The foam-covered rollers that press wallpaper to the wall turn on a fixed axle. This part joins the roller's tube to its bearing at each end.

Measured from the roller's middle, the aluminium tube ends at 278 mm; it is 50 mm outside and 44 inside. The bearing is a sealed 12 x 28 x 8, and its outer face must lie at 280, where a spacer meets the inner ring. The 12 mm axle runs right through. The bearing has to be kept from moving inward.

In normal work the roller presses with up to 106 N, half at each end. Some paste gets there, and is wiped off wet. Each machine has four, so 240 a year.

At 53 N an end, strength is no issue. What counts is that bearing and tube share one axis, so seat and plug are turned in one clamping.

The plug is 43.9 mm across and goes 14 mm into the tube. The 0.05 mm all round is room for adhesive, which I prefer to screws: nothing stands out near the paper, and the joint is closed to paste. A collar of the tube's own 50 mm diameter, 2 thick, stops the plug at the right depth and brings the outer face to 280.

The bearing presses into a seat of 27.98 mm, 8 deep, flush with that face. Behind it the bore narrows to 24, a shoulder that holds the outer ring and still clears the axle by 6 mm all round. The part is aluminium 6061, light and quick to turn.

The model, in CadQuery:

```python
"""Smoothing cap. Its outer face lies on z = 0; the seat takes a 6001 bearing."""

import cadquery as cq

PRESS = 0.02
LEAD_IN = 0.5
B6001_D, B6001_W = 28, 8
CORE_D = 50
CORE_WALL = 3

plug, seat = CORE_D / 2 - CORE_WALL - 0.05, (B6001_D - PRESS) / 2
cap = (
    cq.Workplane("XZ")
    .polyline([
        (seat, 0), (CORE_D / 2, 0), (CORE_D / 2, -2), (plug, -2),
        (plug, -16), (seat - 2, -16), (seat - 2, -B6001_W), (seat, -B6001_W),
    ])
    .close()
    .revolve(360, (0, 0, 0), (0, 1, 0))
    .faces(">Z").edges().chamfer(LEAD_IN)
    .faces("<Z").edges(cq.selectors.RadiusNthSelector(-1)).chamfer(LEAD_IN)
)

result = cap
```
